- Carries one front wheel of a cargo tricycle and turns on a kingpin; right and left should be the same piece.
- Datum: kingpin axis at axle height; y rearward, z up.
- Kingpin: 12.7 mm bolt through two ball eyes, whose facing sides are at z = -35.5 and 22.2. A shim fills what is left.
- Stub axle: at y = 25, level, 17 mm shank with a 31 mm flange on the wheel's side; 28 mm washer and a nut inboard.
- Steering arm: steel, 22.2 mm round, pointing forward at z = 5.
- Brake mount: two M10 screws at y = 15 and 69, z = -26. A caliper screw at y = 64.3, z = 6.9 must be reached with a key from inboard.
- Loads: 834 N standing, 93.5 mm outboard, 2.5 times that in bumps; 160 N m of brake torque.
- Road spray. 600 a year.

At 600 a year I mill this from S355 flat bar, 31.75 x 57.15 mm, sawn to 116 mm. The bar's height fills the space between the eyes with 0.5 mm left for the shim. In a bump the wheel's moment reaches 195 N m, and a solid block passes it to both eyes with little bending.

The kingpin's hole is 12.8 mm. The axle's bore is 17 mm, with a recess of 32 mm, 5 deep, in each side face. The outer recess takes the axle's flange, which carries the wheel's moment, and the inner one takes the washer. Having both lets one piece serve either side.

The arm stands in a socket of 22.5 mm, 18 deep, in the front face. That leaves 4.6 mm at each side, enough for a 4 mm fillet weld all round, and 9.6 mm of metal to the kingpin. The two M10 holes and a 12.8 mm hole for the key go straight through. The block is zinc plated after welding.

CAD program (CadQuery, mm):

```python
"""Knuckle. Its origin is on the kingpin, at the axle's height. With a recess in each face, it serves on either side."""

from math import cos, radians, sin
import cadquery as cq


def polar(r, angle):
    return r * cos(radians(angle)), r * sin(radians(angle))


KING_LOW = 205
KING_HOLE = 12.8
TRAIL, AXLE_Z = 25, 250
KNUCKLE_T, KNUCKLE_H, KNUCKLE_FRONT, KNUCKLE_L, RECESS_D, RECESS_H, BORE_CHAMFER = 31.75, 57.15, 34, 116, 32, 5, 1
KING_BALL_W = 19.05
KNUCKLE_Z = KING_LOW + KING_BALL_W / 2
ARM_Z = 255
SOCKET_D, SOCKET_L = 22.5, 18  # the arm stands in the knuckle, with land for a 4 mm fillet all round
BLOCK_Z = -26
BLOCK_SCREW = 10
BLOCK_HOLES = [(-10, BLOCK_Z), (44, BLOCK_Z)]
IS_NEAR = 39.9
CALIPER_ANGLE = 10
BEARING_BORE = 17
AXLE_GRIP = KNUCKLE_T - 2 * RECESS_H

bore = BEARING_BORE / 2
half = [(AXLE_GRIP / 2 - BORE_CHAMFER, bore), (AXLE_GRIP / 2, bore + BORE_CHAMFER), (AXLE_GRIP / 2, RECESS_D / 2), (KNUCKLE_T, RECESS_D / 2), (KNUCKLE_T, 0)]
axle_bore = (
    cq.Workplane("XY", origin=(0, TRAIL, 0))
    .polyline(half + [(-x, r) for x, r in half[::-1]])
    .close()
    .revolve(360, (0, 0, 0), (1, 0, 0))
)
king_hole = cq.Workplane("XY").circle(KING_HOLE / 2).extrude(2 * KNUCKLE_H, both=True)
side = cq.Workplane("YZ", origin=(0, TRAIL, 0))
block_holes = side.pushPoints(BLOCK_HOLES).circle(BLOCK_SCREW / 2).extrude(KNUCKLE_T, both=True)
# for the key of the caliper's screw
key_hole = (
    cq.Workplane("YZ", origin=(0, TRAIL, 0))
    .pushPoints([polar(IS_NEAR, CALIPER_ANGLE)])
    .circle(KING_HOLE / 2)
    .extrude(KNUCKLE_T, both=True)
)
socket = cq.Workplane("XZ", origin=(0, -KNUCKLE_FRONT, ARM_Z - AXLE_Z)).circle(SOCKET_D / 2).extrude(-SOCKET_L)

result = (
    cq.Workplane("XY", origin=(0, -KNUCKLE_FRONT, KNUCKLE_Z - AXLE_Z))
    .box(KNUCKLE_T, KNUCKLE_L, KNUCKLE_H, centered=(True, False, False))
    .cut(king_hole)
    .cut(axle_bore)
    .cut(block_holes)
    .cut(key_hole)
    .cut(socket)
)
```
